- Fills the 2 mm gap between a small circuit board and the deck below it, and holds the two together; the board must still come off by hand.
- All positions are from the board's centre, x rearward, y to the right.
- The deck runs from a fence at x −10.5 to a step at x −3.2, and is 18.8 mm wide at most. It is 13.6 mm wide but for a wing on each side, which starts at x −8.8, slants out to its full reach at x −6.2 and ends at x −5.2.
- Solder tails, 0.4 mm square and 0.4 mm long, hang from the board in two rows at y ±8.9, the rearmost at x −8.86.
- Seven more, 0.35 mm thick, hang at x −5, y −8.5 to −2.5. A removable 0.35 mm pin comes 1.2 mm through the board at x −5, y −1.5.
- A plug above x −5, y −4 is pushed down with 10 N.
- Dry indoor use on a live insect; 20 a year.

Double-sided foam tape, 2 mm thick, fills the gap and bonds both faces in one piece, yet peels off. It also gives a little over uneven solder. A flat outline with straight edges is simple to cut.

The blank is 7.1 × 18.4 mm, which leaves 0.1 mm to the fence and to the step. I keep its edges 0.9 mm from the middle of every tail, so none stands on foam and lifts the board. That takes a 2.4 × 1.2 mm notch out of each front corner.

At the left rear a bay of 2.6 × 8.6 mm clears the seven tails and the removable pin, which would otherwise stab the foam each time the plug goes in.

About 102 mm² is left, of which 90 mm² lies on the deck and the rest overhangs beside its wings. The 10 N push is then 0.11 MPa on average, though the plug stands wholly over the open bay.

CAD program (CadQuery, mm):

```python
"""Front pad. Its origin is the middle of the blank's underside, at x -6.85, y 0 from the board's centre; x and y run the same way."""

import cadquery as cq

BOARD_TOP = 18.0
SOCKET_AT = (-5.0, -5.5)
SOCKET_WAYS = 7
SOCKET_PITCH = 1.0
SOCKET_H = 3.2
PLUG_WAYS = 4
PLUG_AT = (SOCKET_AT[0], SOCKET_AT[1] + (SOCKET_WAYS - PLUG_WAYS) * SOCKET_PITCH / 2, BOARD_TOP + SOCKET_H)
PLUG_YS = [(k - (PLUG_WAYS - 1) / 2) * SOCKET_PITCH for k in range(PLUG_WAYS)]
KEY_Y = PLUG_YS[-1] + SOCKET_PITCH
KEY_AT = (PLUG_AT[0], PLUG_AT[1] + KEY_Y)
PEGS = [(-2.5, side * 6.4) for side in (-1, 1)]
PEG_FOOT_D = 2.0  # foot of a locating peg behind the step; only the rear pad's outline uses it
RANGERS = {"left": ((-11.4, -8.9), 0), "front": ((-13.9, 0), -90), "right": ((-11.4, 8.9), 180)}
HEADER_WAYS = 5
HEADER_PITCH = 1.27
HEADER_XS = [(k - (HEADER_WAYS - 1) / 2) * HEADER_PITCH for k in range(HEADER_WAYS)]
MOUNT_X0 = -11.8
MOUNT_STEP = -3.2
MOUNT_X1 = 2.2
MOUNT_HALF = 9.4
FRONT_PAD_T = 2
REAR_PAD_T = 1
FENCE_T = 1.3
PAD_CLEAR, PAD_PEG_CLEAR = 0.9, PEG_FOOT_D / 2 + 0.3  # the pads keep this far from the middles of tails and pegs
CELL_PAD_SIZE = (4, 4, 1.5)
FRONT_PAD_SIZE = (MOUNT_STEP - MOUNT_X0 - FENCE_T - 0.2, 2 * MOUNT_HALF - 0.4)
REAR_PAD_SIZE = (MOUNT_X1 - MOUNT_STEP, 2 * MOUNT_HALF - 0.4)
FRONT_PAD_X, REAR_PAD_X = (MOUNT_X0 + FENCE_T + MOUNT_STEP) / 2, (MOUNT_STEP + MOUNT_X1) / 2
FRONT_PAD_BAY = (KEY_AT[0] - PAD_CLEAR - FRONT_PAD_X, KEY_AT[1] + PAD_CLEAR)  # clears the socket's tails and the key pin
FRONT_PAD_NOTCH = (RANGERS["left"][0][0] + HEADER_XS[-1] + PAD_CLEAR - FRONT_PAD_X, abs(RANGERS["left"][0][1]) - PAD_CLEAR)  # clears the headers' tails
REAR_PAD_NOTCH = (PEGS[1][0] + PAD_PEG_CLEAR - REAR_PAD_X, PEGS[1][1] - PAD_PEG_CLEAR)


def pad_outline(size, notch=None, bay=None):
    """A rectangle; notch: the inner corner of a cut at both front corners; bay: of one at the left rear corner."""
    x, y = size[0] / 2, size[1] / 2
    if not notch:
        return [(-x, -y), (x, -y), (x, y), (-x, y)]
    corner = [(bay[0], -y), bay, (x, bay[1])] if bay else [(x, -y)]
    return [(-x, -notch[1]), (notch[0], -notch[1]), (notch[0], -y), *corner, (x, y), (notch[0], y), notch, (-x, notch[1])]


PADS = {"front": (pad_outline(FRONT_PAD_SIZE, FRONT_PAD_NOTCH, FRONT_PAD_BAY), FRONT_PAD_T), "rear": (pad_outline(REAR_PAD_SIZE, REAR_PAD_NOTCH), REAR_PAD_T),
        "cell": (pad_outline(CELL_PAD_SIZE), CELL_PAD_SIZE[2])}
name = "front"

outline, thickness = PADS[name]
result = cq.Workplane("XY").polyline(outline).close().extrude(thickness)
```
